- Lets a spring latch catch a lift-out spray tank as it drops into a drone, and keeps it down in flight.
- Datum: on the tank's flat side wall, level with the latch when the tank is home; y outward, z up.
- Tank: HDPE, 3.4 mm thick. It must not be pierced.
- Latch: a bought plunger on the y axis, pin 8 mm. Its tip springs out to y = 2 and draws back to y = 10.
- Channel that the tank slides in: 26 mm wide, with its floor at y = 11. A rib on the tank, 23 mm wide, runs in it from z = 22 up, so the tank can stand 1.5 mm off to either side in x.
- The tank comes straight down, and the pin has to be pushed back without a hand on it.
- Load: 315 N upward, the weight of a full tank.
- Pesticide, sun, many cycles a day.
- 500 a year.

The wall can't take a screw, so the lug is welded on, and for that it has to be HDPE like the tank.

It is 7 mm thick. The pin's tip rests at y = 2, so 5 mm of it sits in the lug and it never touches the tank. Drawn back to y = 10, it clears the lug by 3 mm. At its lower end the lug is only 1 mm thick, which passes under the pin's tip. From there a ramp rises 6 mm over 12 mm, about 27 degrees, and pushes the pin back as the tank drops.

The hole is 12 mm for the 8 mm pin, because a plastic tank varies in height and can also stand 1.5 mm off to the side. A 10 mm hole leaves 1 mm all round, 0.5 mm too little: the pin then catches on the hole's rim and doesn't hold the tank. The 2 mm all round of the 12 mm hole takes 1.5 mm sideways and 1.3 mm in height at once. Under full load the pin presses with 315 / (8 x 5) = 8 MPa, about a third of the material's yield. The weld has some 570 mm2, so it sees less than 0.6 MPa.

Width is 20 mm, 3 mm inside the channel on each side. The ramp runs along a bevelled strip, so each lug is just sawn off and drilled.

The model, in FreeCAD:

```python
"""Tank lug. Welded on under the right rib, in a jig that stands on the tank's shoulders; its ramp pushes the latch back as the tank drops in."""

import FreeCAD as App
import Part
from FreeCAD import Vector

TANK_LUG_W, TANK_LUG_T, TANK_LUG_Z, TANK_LUG_HOLE_D = 20, 7, (-22, -10, 12), 12  # foot and top of the ramp, and upper end, from the hole, which allows for the tank's 1.5 mm of play to either side

TANK_LUG_SECTION = [(0, TANK_LUG_Z[0]), (1, TANK_LUG_Z[0]), (TANK_LUG_T, TANK_LUG_Z[1]), (TANK_LUG_T, TANK_LUG_Z[2]), (0, TANK_LUG_Z[2])]

points = [Vector(-TANK_LUG_W / 2, y, z) for y, z in TANK_LUG_SECTION]
section = Part.Face(Part.makePolygon(points + points[:1]))
part = section.extrude(Vector(TANK_LUG_W, 0, 0))

hole = Part.makeCylinder(TANK_LUG_HOLE_D / 2, TANK_LUG_T + 2, Vector(0, -1, 0), Vector(0, 1, 0))

result = part.cut(hole)
Part.show(result)
```
